Needed: a spring that throws a door latch's catch open once it is released.

- Datum: catch shaft's axis, 7.85 mm thick, z up from the steel back plate. The catch's underside is at z = 6.1 and it is 5 mm thick.
- Around the shaft the nylon body leaves a pocket of 14.5 mm diameter. A slot from it, along y = -6.3, takes a fixed leg up to x = -8.5.
- The catch has a notch for the moving end at 11.1 mm radius, at 148 degrees when open. It closes 61 degrees anticlockwise, and 13 more in a slam.
- Torque on the open catch: at least 40 N mm.
- The spring is wound first, and a post in the body holds its moving end about 3.4 degrees clockwise of its place on the open catch. The catch is then lowered over it and must find the moving end by itself.
- Damp, 100,000 closings, 200,000 a year.

A torsion spring round the shaft uses room that is there anyway. It is spring steel wire of 1 mm, blackened and greased, because electroplating can put hydrogen into the wire.

The free coil has a mean radius of 6.5 mm and 4.4 turns, 5.6 mm high. Wound up in a slam it has 4.7 turns and is 5.7 mm high, so it fits under the catch. Its rate is about 0.96 N mm per degree. With 46 N mm of preload it reaches 46 + 0.96 x 61 = 105 N mm when shut, a bending stress of about 1,130 MPa with the coil's curvature. Closing winds the coil tighter, away from the pocket's wall.

The model shows the spring's free shape. Made with its hook at 148 degrees, where the open catch holds it, it would give no torque there, and 40 N mm are needed. So the free hook is 48 degrees further clockwise, at 100 degrees, and the spring gives 0.96 x 48 = 46 N mm on the open catch.

The lower leg is straight, 8 mm long, and lies in the slot. The upper leg ends in an upright hook for the notch. Above the hook the wire leans off by 1.8 mm over a height of 2.8 mm. This tip enters the notch first and leads the catch down onto the hook.

The model, in FreeCAD:

```python
"""Catch spring in its free shape. z = 0 is the middle of the lower leg's wire, 0.6 mm above the back plate."""

from math import atan2, cos, degrees, radians, sin, tan
import FreeCAD as App
import Part
from FreeCAD import Vector


def polar(r, angle, about=(0, 0)):
    return (about[0] + r * cos(radians(angle)), about[1] + r * sin(radians(angle)))


def bearing(point, about=(0, 0)):
    return degrees(atan2(point[1] - about[1], point[0] - about[0]))


COIL_GAP = 0.05
HOOK_R = 1.5
CATCH_COIL = 6.5
CATCH_LEG = 9
CATCH_HOOK = 148 - 48  # free; the open catch holds the hook at 148 degrees, wound by 48
FOOT_LEG = 8
CATCH_END = CATCH_HOOK - bearing((CATCH_COIL, CATCH_LEG))
CATCH_TIP = (*polar(1.8, CATCH_HOOK + 75), 2.8)  # the hook's tip leans off the notch's wall, and leads the catch down onto it
CATCH_SPRING = dict(wire=1, coil=CATCH_COIL, turns=4 + (CATCH_END + 90) / 360, legs=(FOOT_LEG, CATCH_LEG), hook=3.2, tip=CATCH_TIP)


def bend(before, corner, after, r):
    """The arc of radius r that rounds the corner between two straight runs."""
    u = (before - corner).normalize()
    v = (after - corner).normalize()
    half = u.getAngle(v) / 2
    setback = r / tan(half)
    middle = corner + (u + v).normalize() * (r / sin(half) - r)
    return Part.Arc(corner + u * setback, middle, corner + v * setback).toShape()


def torsion_path(wire, coil, turns, legs, hook, tip):
    """A coil about z that starts at (0, -coil), between two tangent legs; the upper leg's end is hooked along z and runs on by a leaning tip."""
    pitch = wire + COIL_GAP
    helix = Part.makeHelix(pitch, pitch * turns, coil).rotated(Vector(0, 0, 0), Vector(0, 0, 1), -90).Edges[0]
    start, end = [v.Point for v in helix.Vertexes]

    foot = Part.makeLine(start - Vector(legs[0], 0, 0), start)

    along = Vector(-end.y, end.x, 0).normalize()
    knee = end + along * legs[1]
    top = knee + Vector(0, 0, hook)
    last = top + Vector(*tip)
    lower_bend = bend(end, knee, top, HOOK_R)
    upper_bend = bend(knee, top, last, HOOK_R)
    upper = [
        Part.makeLine(end, lower_bend.Vertexes[0].Point),
        lower_bend,
        Part.makeLine(lower_bend.Vertexes[-1].Point, upper_bend.Vertexes[0].Point),
        upper_bend,
        Part.makeLine(upper_bend.Vertexes[-1].Point, last),
    ]

    return Part.Wire([foot, helix, *upper])


sizes = CATCH_SPRING
path = torsion_path(**sizes)
d = sizes["wire"]

profile = Part.Wire(Part.makeCircle(d / 2, Vector(-FOOT_LEG, -CATCH_COIL, 0), Vector(1, 0, 0)))
result = path.makePipeShell([profile], True, False)
Part.show(result)
```
